A mine robot's suspension dampers hang outboard of the hull, in line with the tracks. This piece is the arm that holds a damper's upper fork away from the hull. All eight dampers use the same one: 320 a year. Distances run outward from the hull's side, in mm.

- Inner end: against a steel base plate whose outer face is at 10. The plate has a drain hole of 20 on this piece's axis.
- Outer end: against the square back of a steel fork, 40 × 40, at 97.5.
- The damper pushes in the plane at 110, on a line about 51 from this piece's axis. The worst one pushes with 7.8 kN, at 21° to the upright.
- Both joints are permanent, and the finished bracket is plated in a bath.
- Stones and mud.

This is a short cantilever that is bent and twisted at once, which suits a closed section. At the base plate the bending moment is 7.8 kN × 100 mm = 780 N m, and the twist is 7.8 kN × 51 mm = 400 N m.

A 40 × 40 × 4 hollow section has a modulus of about 5.8 cm³. With the load 21° off the upright, its corner sees about 162 MPa. Twist adds 39 MPa of shear, so the combined stress is near 175 MPa, against 355 for S355.

The 40 mm square matches the fork's back, so the weld can run right round. The length is 87.5, which just fills the gap.

It needs only two square saw cuts from stock tube, and no machining. The open inner end lets the plating bath into the bar through the base plate's drain hole.

The model, in CadQuery:

```python
"""Bracket bar.

z runs outward from the base plate's outer face, which is 10 from the hull's side.
HULL_X and TRACK_X are measured from the robot's middle.
"""

import cadquery as cq

HULL_X = 235
TRACK_X = 345
ARM_T = 25
BASE_PLATE = dict(back=30, ahead=92, high=88, t=10, drain=20)  # from the bar's middle, with X toward the damper
BAR = 40
BAR_WALL = 4
BAR_R = 6
BAR_L = TRACK_X - ARM_T / 2 - HULL_X - BASE_PLATE["t"]

bore = (
    cq.Workplane("XY")
    .rect(BAR - 2 * BAR_WALL, BAR - 2 * BAR_WALL)
    .extrude(BAR_L)
    .edges("|Z")
    .fillet(BAR_R - BAR_WALL)
)

bar = (
    cq.Workplane("XY")
    .rect(BAR, BAR)
    .extrude(BAR_L)
    .edges("|Z")
    .fillet(BAR_R)
    .cut(bore)
)

result = bar
```
